A chiller's return impeller needs a housing that guides its flow down into the tank.

Datum: shaft axis on the flat deck below; mm.
- Impeller 46 across, from 1 to 8 above the deck, clockwise from above at 2,800 rpm. Its hub, 12.2 across, rises through the housing.
- Outlet: a 12.1 hole in the deck at (-23, -22.5).
- A loose sealing ring, 19 outside, 12.4 bore, 1 thick, lies round the hub on top. A flat plate covers it and rests on the housing.
- Four M4 screws at (±26, ±34) clamp the stack.
- 12 mm pipes stand at (45, ±22.5). The hatch spans x from -35.5, y ±42.5.
- 0.25 bar, water-glycol, -20 to 40 °C.
- 2,000 yearly.

The curved chamber, bosses and ring seat would be slow to machine, so they are moulded in one piece. PPS with 40 % glass stays stiff and keeps its size in glycol.

The chamber is 9 mm high, 1 mm more than the impeller's top. At 29 mm radius it leaves 6 mm round the rim to collect the flow. A 12 mm channel leaves it along the tangent, with the rotation, and ends over the outlet hole.

The hub passes a 15 mm hole with 1.4 mm a side, so a small misalignment does not rub. The loose ring closes that gap. Its seat is 22 mm wide and 1.25 mm deep, so it can float under the plate.

The top is 67 × 81 mm, 5.5 mm clear of the pipes. Top and walls are 2.5 mm, with 0.6 degrees of draft and 1.25 mm root radii. Four bosses carry the clamping force down to the deck.

The part in build123d (millimetres):

```python
"""Pump hood. z = 0 is the underside of its top, 9 above the deck."""

from build123d import *

SIDES = (-1, 1)
CUT = Mode.SUBTRACT
M4_CLEAR = 4.5
PORT_Y = (-34, 11)
DRAFT = 0.6
TANK_X = 195
PUMP = (TANK_X, sum(PORT_Y) / 2)
PIPE_Y = PORT_Y[1] - PUMP[1]
CHAMBER_H = 9
WEB = 2.5
PUMP_BOLTS = [(a * 26, b * 34) for a in SIDES for b in SIDES]  # the four clamping screws
PUMP_SIZE, PUMP_SHIFT, SPILL = (90, 81), 11.5, (-23, -PIPE_Y)
HUB_HOLE = 15
RING_SEAT = 22


def holes(d, *points):
    """Round holes in the open sketch."""
    with Locations(*points):
        Circle(d / 2, mode=CUT)


def turned(*outline):
    """An outline of (r, z), revolved about z."""
    with BuildPart() as body:
        with BuildSketch(Plane.XZ):
            with BuildLine():
                Polyline(*outline, close=True)
            make_face()
        revolve()
    return body.part


def suction_chamber(wall):
    """A ring whose tangential outlet leads down through the deck, under the liquid; grown by wall."""
    with BuildSketch() as room:
        Circle(PIPE_Y + 6.5 + wall)
        SlotCenterPoint((SPILL[0] / 2, SPILL[1]), SPILL, 12 + 2 * wall)
    return room.sketch


def chamber(plate, room, root, height):
    """The plate with the wall round a room and the four bolt bosses, all rounded at their roots."""
    bolts = [(x, y, root) for x, y in PUMP_BOLTS]
    with BuildPart() as body:
        add(plate)
        extrude(Pos(Z=root) * room(WEB), amount=height, taper=DRAFT)
        with Locations(*bolts):
            add(turned((0, 0), (4.5, 0), (4.4, height), (0, height)))
        extrude(Pos(Z=root + height) * room(0), amount=-height, taper=DRAFT, mode=CUT)
        fillet(new_edges(plate, combined=body.part).filter_by_position(Axis.Z, root - 0.1, root + 0.1), WEB / 2)
        with Locations(*bolts):
            add(turned((0, 0), (M4_CLEAR / 2, 0), (M4_CLEAR / 2 + 0.1, height), (0, height)), mode=CUT)
    return body.part


def hood_plate(t):
    with BuildPart() as plate:
        with BuildSketch():
            RectangleRounded(PUMP_SIZE[0] - 2 * PUMP_SHIFT, PUMP_SIZE[1], 8)
            holes(M4_CLEAR, *PUMP_BOLTS)
            holes(HUB_HOLE, (0, 0))
        extrude(amount=t)
    return plate.part


with BuildPart() as hood:
    add(chamber(hood_plate(WEB), suction_chamber, 0, -CHAMBER_H))
    with Locations((0, 0, WEB)):
        Hole(RING_SEAT / 2, WEB / 2)

result = hood.part
```
